- This part carries a 31.8 mm handlebar on the hinge of an adjustable bicycle stem. Bar axis: 89 mm ahead of the hinge axis, which is the datum.
- It straddles a fixed tongue 17 mm wide, with a nose of 15 mm radius and 4 mm edge radii. The tongue's stops expect a flat face 15.3 mm from the hinge. The fixed body leaves a 21 mm radius free beside the tongue. Its near side, seen with the bar to the right, has a scale round the hinge: a tick every 10 degrees, from 30 degrees above straight back, for the level arm, to 30 degrees below, for the arm raised by 60.
- A steel cap on each side has a 21.9 mm journal and a 29 mm flange, whose underside is 17.2 mm from the middle plane. Its 36 radial 60 degree teeth reach 13.2 mm radius, with tips 15.2 mm from that plane, and must lock this part. A 10 kN bolt draws the caps together.
- A front plate takes four M5 bolts, at 16 mm each way along the bar and 20 mm above and below. They reach 10.5 mm behind the bar axis.
- The bar's straight section is 50 mm wide.
- Worst load: 2,600 N at the bar, square to the arm; also 150 N m of reversed twist, 100,000 times.
- Keep it light. 50,000 a year, used outdoors.

A forging in 6061-T6 suits the reversed twist, since it has no casting pores. It is forged solid, with leaning sides and gentle blends, then machined and anodised.

The fork gap is 17.2 mm: enough to swing on the tongue, yet small enough for the bolt to close. Its root has 4 mm radii. Each cheek has a 22 mm eye for the journal and a 30.5 mm recess, with 36 V gaps cut in its floor.

The shank is 29 mm outside and bored to 23 mm from the bar end. At the end of the bore, 61 mm from the bar, the worst load gives 2,600 × 61 / 1,447 = 110 MPa. The metal removed there weighs about 50 g.

The bar seat stops 1.5 mm short of a half circle, so the bolts squeeze the bar. Four ears are tapped right through, and each bolt engages 9 mm of thread, 1.8 diameters. A small tick on the near cheek marks the angle.

CAD program (CadQuery, mm):

```python
"""Arm."""

from math import cos, dist, pi, radians, sin, tan
import cadquery as cq

ARM_L = 89  # hinge to bar centre
LIFT = 60  # degrees from the first setting to the last
STEP = 10  # degrees a tooth and a tick
TONGUE_W, NOSE_R = 17, 15
INDEX_R = (15.5, 17)
TICK_ZERO = 180 - LIFT // 2
TICK_D, TICK_DEPTH = 1, 0.2
SHANK_D = 29
ARM_ROWS = [  # x, half width, half height in the middle and at the corners, corner radius, lean of the sides
    (0, 19.5, 18, 18, 4.5, 8),  # head
    (4, 19.5, 18, 18, 4.5, 8),
    (11, 19, 17, 17, 6, 8),
    (17, 18, 16.5, 16.5, 10, 8),
    (21, 15.5, 15, 15, 14, 4),
    *[(x, *[SHANK_D / 2] * 4, 4) for x in (26, 35, 45, 55, 62)],  # round shank
    (66, 15, 15, 15, 14, 4),
    (69, 17.5, 16.5, 18, 9, 4),  # bar clamp
    (74, 19.5, 18, 21.5, 6, 3.5),
    (78.5, 21.5, 19.5, 25, 5, 3.5),
    (83.5, 22, 20.5, 25, 5, 3.5),
    (90, 22.5, 20.5, 25, 5, 3.5),
]
EAR_BLEND = 10  # from an ear's ridge to the floor of the valley
FORK_GAP = TONGUE_W + 0.2  # the pivot bolt draws the cheeks in onto the tongue
ROOT_X = NOSE_R + 0.3  # the fork's root
FORK_FILLET = 4  # from the root to each cheek; the nose is rounded to suit, and leads the fork on
HOLLOW_D = 23
HOLLOW_END, HOLLOW_POINT = 28, HOLLOW_D / 2 * tan(radians(20))
EAR_HOLE_L = 20  # right through the ears
BAR_D = 31.8  # oversize handlebar
SHORT = 1.5  # each seat is so much less than a half circle, so that the bolts squeeze the bar
SPLIT_X = ARM_L - SHORT
BOLT_Y, BOLT_Z = 16, 20
CLAMP_THREAD = 5
CAP_TOP = 21.5
RECESS_D = 30.5
RECESS_Y = 17
EYE_D = 22
TEETH, TEETH_R, TOOTH_H, TOOTH_ANGLE = 360 // STEP, 13.2, 2, 60
BOLTS = [(y, z) for z in (BOLT_Z, -BOLT_Z) for y in (-BOLT_Y, BOLT_Y)]


def tick_line(part, radii, angle):
    """Centre line of a round-bottomed tick on the near side of part, radial to the hinge."""
    shape = part.val()
    ends = []
    for r in radii:
        x, z = r * cos(radians(angle)), r * sin(radians(angle))
        ray = cq.Edge.makeLine(cq.Vector(x, -50, z), cq.Vector(x, 0, z))
        hit = min(ray.intersect(shape).Vertices(), key=lambda v: v.Y)
        face = min(shape.Faces(), key=lambda f: f.distance(hit))
        point = cq.Vector(*hit.toTuple())
        ends.append(point + face.normalAt(point) * (TICK_D / 2 - TICK_DEPTH))
    return ends


def tick(a, b):
    along = b - a
    length, r = along.Length, TICK_D / 2
    c = r * cos(pi / 4)
    plane = cq.Plane(origin=a, xDir=along, normal=along.cross(cq.Vector(0, 1, 0)))
    return (
        cq.Workplane(plane)
        .moveTo(-r, 0)
        .threePointArc((-c, c), (0, r))
        .lineTo(length, r)
        .threePointArc((length + c, c), (length + r, 0))
        .close()
        .revolve(360, (0, 0), (1, 0))
    )


def tooth_gap():
    """One radial V between two teeth of a cheek."""
    depth = TOOTH_H + 0.1
    slope = tan(radians(TOOTH_ANGLE / 2))
    top = RECESS_Y + 0.1
    bottom = top + 0.02 - depth
    w_top, w_bottom = depth * slope, 0.02 * slope
    groove = (
        cq.Workplane("YZ", origin=(TEETH_R, 0, 0))
        .polyline([(-w_bottom, bottom), (w_bottom, bottom), (w_top, top), (-w_top, top)])
        .close()
        .extrude(EYE_D - 2 * TEETH_R)
    )
    round_end = (
        cq.Workplane("YZ", origin=(TEETH_R, 0, 0))
        .polyline([(0, bottom), (w_bottom, bottom), (w_top, top), (0, top)])
        .close()
        .revolve(180, (0, 0), (0, -1))
    )
    return groove.union(round_end)


def arm_section(x, width, middle, top, r, lean):
    """Upper half of a section: drafted sides, round corners, and a valley between the ears."""
    inset = (top - r) * tan(radians(lean))
    y0 = width - inset - r
    fine = [(width, 0)] + [(y0 + r * cos(k * pi / 60), top - r + r * sin(k * pi / 60)) for k in range(1, 31)]
    fine += [(y0 * (1 - k / 30), middle + (top - middle) * cos(min(y0 * k / 30 / EAR_BLEND, 1) * pi / 2) ** 2) for k in range(1, 31)]
    run = [0]
    for p, q in zip(fine, fine[1:]):
        run.append(run[-1] + dist(p, q))
    points = [cq.Vector(x, width, 0)]
    for s in (run[-1] * k / 12 for k in range(1, 12)):
        i = next(n for n, length in enumerate(run) if length > s)
        a, b = cq.Vector(x, *fine[i - 1]), cq.Vector(x, *fine[i])
        points.append(a + (b - a) * ((s - run[i - 1]) / (run[i] - run[i - 1])))
    points += [cq.Vector(x, 0, middle)] + [cq.Vector(x, -p.y, p.z) for p in points[::-1]]
    ways = [cq.Vector(0, -inset / top, way) * (run[-1] / 12) for way in (1, -1)]
    return cq.Edge.makeSpline(points, tangents=ways, parameters=[float(k) for k in range(25)], scale=False)


def arm_blank():
    """The arm's outside, as forged: round cheeks, then one loft through head, shank and bar clamp."""
    rows = ARM_ROWS
    for _ in range(2):  # round off the corners between the rows
        rows = [rows[0], *([u + (v - u) * t for u, v in zip(a, b)] for a, b in zip(rows, rows[1:]) for t in (0.25, 0.75)), rows[-1]]
    halves = [arm_section(*row) for row in rows[:1] + rows[3:-3] + rows[-1:]]
    sections = [
        cq.Wire.assembleEdges([half, half.rotate(cq.Vector(0, 0, 0), cq.Vector(1, 0, 0), 180)])
        for half in halves
    ]
    body = cq.Workplane(obj=cq.Solid.makeLoft(sections))
    head = halves[0]
    profile = cq.Wire.assembleEdges([head, cq.Edge.makeLine(head.endPoint(), head.startPoint())])
    cheeks = cq.Workplane("YZ").add(profile).toPending().revolve(180, (0, 0), (-1, 0))
    return body.union(cheeks)


def cheek_recess():
    """The room in a cheek for its cap, with the ring of teeth; z runs outward."""
    gap = tooth_gap().val()
    gaps = [gap.rotate(cq.Vector(0, 0, 0), cq.Vector(0, 0, 1), k * STEP) for k in range(TEETH)]
    return (
        cq.Workplane("XY", origin=(0, 0, RECESS_Y))
        .circle(RECESS_D / 2)
        .extrude(CAP_TOP - RECESS_Y)
        .union(cq.Workplane("XY").newObject(gaps))
    )


def fork_slot():
    return (
        cq.Workplane("XY")
        .box(ARM_L, FORK_GAP, ARM_L)
        .translate((ROOT_X - ARM_L / 2, 0, 0))
        .edges("|Z")
        .fillet(FORK_FILLET)
    )


blank = arm_blank()
beyond_split = cq.Workplane("YZ", origin=(SPLIT_X, 0, 0)).rect(ARM_L, ARM_L).extrude(ARM_L)
bar = cq.Workplane("XZ", origin=(ARM_L, 0, 0)).circle(BAR_D / 2).extrude(ARM_L, both=True)
hollow = (
    cq.Workplane("XY")
    .polyline([
        (HOLLOW_END - HOLLOW_POINT, 0),
        (HOLLOW_END, HOLLOW_D / 2),
        (SPLIT_X, HOLLOW_D / 2),
        (SPLIT_X, 0),
    ])
    .close()
    .revolve(360, (0, 0), (1, 0))
)
bolt_holes = (
    cq.Workplane("YZ", origin=(SPLIT_X, 0, 0))
    .pushPoints(BOLTS)
    .circle(CLAMP_THREAD / 2)
    .extrude(-EAR_HOLE_L)
)
eye = cq.Workplane("XZ").circle(EYE_D / 2).extrude(ARM_L, both=True)

arm = (
    blank.cut(beyond_split)
    .cut(bar)
    .cut(hollow)
    .cut(bolt_holes)
    .cut(fork_slot())
    .cut(eye)
    .cut(tick(*tick_line(blank, INDEX_R, TICK_ZERO)))
)
recess = cheek_recess()
for angle in (90, -90):
    arm = arm.cut(recess.rotate((0, 0, 0), (1, 0, 0), angle))

result = arm
```
